Water at 2 L/min, up to 30 °C and 5 bar, has to carry about 250 W out of a vacuum pump's aluminium base, with at most 0.5 bar lost in the whole circuit and no joint next to the vacuum; 400 pumps a year. Depths are from the underside of the base's rim, where a rounded corner of 4 mm radius runs round a 214 mm belt as the bed. Two compression elbows for 8 mm tube take the ends 60 mm down, at radius 114.5 mm and 18° apart, and a saddle fixed to the base grips both ends' tubes from 21 to 33 mm down. Hoses are pushed in by hand with up to 100 N, which acts sideways 72 mm down and 35 mm from the tube's axis.

One unbroken tube keeps every water joint out at the fittings, away from the vacuum. It is 8 × 1.5 mm stainless steel 304, bent to a loop of 111 mm radius that lies in the rounded corner for 314° of the way round. Both ends then turn down through bends of 16 mm radius, twice the diameter, into straight legs for the saddle and elbows.

Flow: the 5 mm bore carries 2 L/min at 1.7 m/s. Over 0.76 m that costs 0.031 × 152 × 1,440 Pa = about 0.07 bar, which leaves most of the 0.5 bar for the fittings. The water warms by 250 / (0.033 × 4,180) = 1.8 K.

Hose push: below the saddle the leg sees 100 N × 39 mm = 3.9 N m of bending and 3.5 N m of twist. With a section modulus of 42.6 mm³ that combines to 116 MPa, against a yield of 205. Soft copper would conduct better but bend under that push.

CAD program (FreeCAD, mm):

```python
"""Cooling pipe.

z = 0 is the loop's centre line, 4 mm below the underside of the base's rim, and the legs point down.
Names in _z are heights above the floor that the pump stands on.
"""

import FreeCAD as App
import Part
from FreeCAD import Vector
from math import atan2, cos, degrees, hypot, radians, sin

rim_z = 97
pipe_d, pipe_wall, loop_r, pipe_bend, pipe_straight = 8, 1.5, 111, 16, 12
leg_angles = (296, 314)
elbow_z = 25
pipe_end_z = elbow_z + 12
loop_z = rim_z - pipe_d / 2
leg_r = hypot(loop_r, pipe_bend + pipe_straight)
leg_lead = degrees(atan2(pipe_bend + pipe_straight, loop_r))
loop_start, loop_arc = leg_angles[1] + leg_lead, 360 - (leg_angles[1] - leg_angles[0]) - 2 * leg_lead


def polar(r, angle, z=0):
    return Vector(r * cos(radians(angle)), r * sin(radians(angle)), z)


def leg_points(end, leg):
    """Foot, bend start, bend middle, bend end and loop end of one leg."""
    top = polar(loop_r, end)
    corner = polar(leg_r, leg)
    bend_end = corner + (top - corner).normalize() * pipe_bend
    centre = bend_end - Vector(0, 0, pipe_bend)
    bend_mid = centre + (corner - centre).normalize() * pipe_bend
    return polar(leg_r, leg, pipe_end_z - loop_z), polar(leg_r, leg, -pipe_bend), bend_mid, bend_end, top


a = leg_points(loop_start, leg_angles[1])
b = leg_points(loop_start + loop_arc, leg_angles[0])
path = Part.Wire([
    Part.LineSegment(a[0], a[1]).toShape(),
    Part.Arc(a[1], a[2], a[3]).toShape(),
    Part.LineSegment(a[3], a[4]).toShape(),
    Part.Arc(a[4], polar(loop_r, loop_start + loop_arc / 2), b[4]).toShape(),
    Part.LineSegment(b[4], b[3]).toShape(),
    Part.Arc(b[3], b[2], b[1]).toShape(),
    Part.LineSegment(b[1], b[0]).toShape(),
])


def rod(radius):
    """Solid round bar along the path."""
    profile = Part.Wire([Part.makeCircle(radius, a[0], Vector(0, 0, 1))])
    return path.makePipeShell([profile], True, False)


pipe = rod(pipe_d / 2).cut(rod(pipe_d / 2 - pipe_wall))

result = pipe
Part.show(result)
```
